A servo's motor, at up to 15,500 rpm and 5.5 mN m when stalled, has to drive a nylon wheel of 60 teeth (module 0.25, 20°, profile shift -0.45) at a ratio of 6 to 1 and a centre distance of 8.75 mm, and this part sits on the motor's shaft to do so. With the step of the 1.5 mm shaft as zero, the shaft's end is a fine knurl 1.02 mm over its crests and 1.7 mm long, the wheel's teeth lie from 0.4 to 1.4 mm, and a fixed ceiling stands at 2.0 mm; motor and pinion are fitted together from below through a 6 mm bore. Yearly need: 30,000, running in light grease.

Six to one against 60 teeth means 10 teeth. With so few, a standard profile would be undercut, so the pinion is shifted by 0.45, a little above the 0.41 that ten teeth need. The wheel's opposite shift keeps the centres at 8.75 mm.

The load is small: 5.5 mN m at 1.25 mm radius is 4.4 N. Brass is ample, and it can be bought as drawn pinion wire with the teeth already formed. Each piece is then only cut off and bored, with no tooth cutting at this tiny module.

The 1.0 mm bore presses on the 1.02 mm knurl, helped by retaining compound, and leaves 0.5 mm of metal under the tooth roots. A small countersink starts it on the shaft. At 1.7 mm long it overlaps the wheel by at least 0.3 mm at each face and stays 0.3 mm under the ceiling. It is 3.2 mm over the tips, so it passes the 6 mm bore easily.

CAD program (build123d, mm):

```python
"""Motor pinion."""

from functools import cache
from math import acos, cos, degrees, pi, radians, sin, tan
from typing import NamedTuple
from build123d import *

class Teeth(NamedTuple):
    module: float
    count: int
    shift: float
    thinning: float
    topping: float = 0
    pressure: float = 20
    dedendum: float = 1.25

    @property
    def pitch(self):
        return self.module * self.count / 2

    @property
    def tip(self):
        return self.pitch + self.module * (1 + self.shift - self.topping)

    @property
    def root(self):
        return self.pitch - self.module * (self.dedendum - self.shift)


MOTOR_PINION = Teeth(0.25, 10, 0.45, 0.02, topping=0.05, dedendum=1.4)
MOTOR_PINION_H = 1.7
MOTOR_PINION_BORE = 1
FROM_BELOW = Rot(180, 0, 0)


def polar(radius, angle):
    return radius * cos(radians(angle)), radius * sin(radians(angle))


@cache
def gear_outline(teeth):
    """Involute spur gear, with a tooth on +X."""
    alpha, pitch = radians(teeth.pressure), teeth.pitch
    base = pitch * cos(alpha)
    thickness = teeth.module * (pi / 2 + 2 * teeth.shift * tan(alpha)) - teeth.thinning

    def half(radius):
        angle = acos(min(base / radius, 1))
        return degrees(thickness / (2 * pitch) + tan(alpha) - alpha - tan(angle) + angle)

    fillet_top, step = teeth.root + 0.3 * teeth.module, 360 / teeth.count
    foot = max(base, fillet_top)
    flank = (foot, (foot + teeth.tip) / 2, teeth.tip)
    with BuildLine() as tooth:
        for side in (-1, 1):
            ThreePointArc(*(polar(r, side * half(r)) for r in flank))
            if foot > fillet_top:
                Line(polar(fillet_top, side * half(foot)), polar(foot, side * half(foot)))
        ThreePointArc(*(polar(teeth.tip, side * half(teeth.tip)) for side in (-1, 0, 1)))
        ThreePointArc(polar(fillet_top, half(foot)), polar(teeth.root, step / 2), polar(fillet_top, step - half(foot)))
    with BuildSketch() as outline:
        make_face([edge.rotate(Axis.Z, k * step) for k in range(teeth.count) for edge in tooth.edges()])
    return outline.sketch


with BuildPart() as pinion:
    extrude(gear_outline(MOTOR_PINION), amount=MOTOR_PINION_H)
    with Locations(FROM_BELOW):
        CounterSinkHole(MOTOR_PINION_BORE / 2, MOTOR_PINION_BORE / 2 + 0.1, counter_sink_angle=90)

result = pinion.part
```
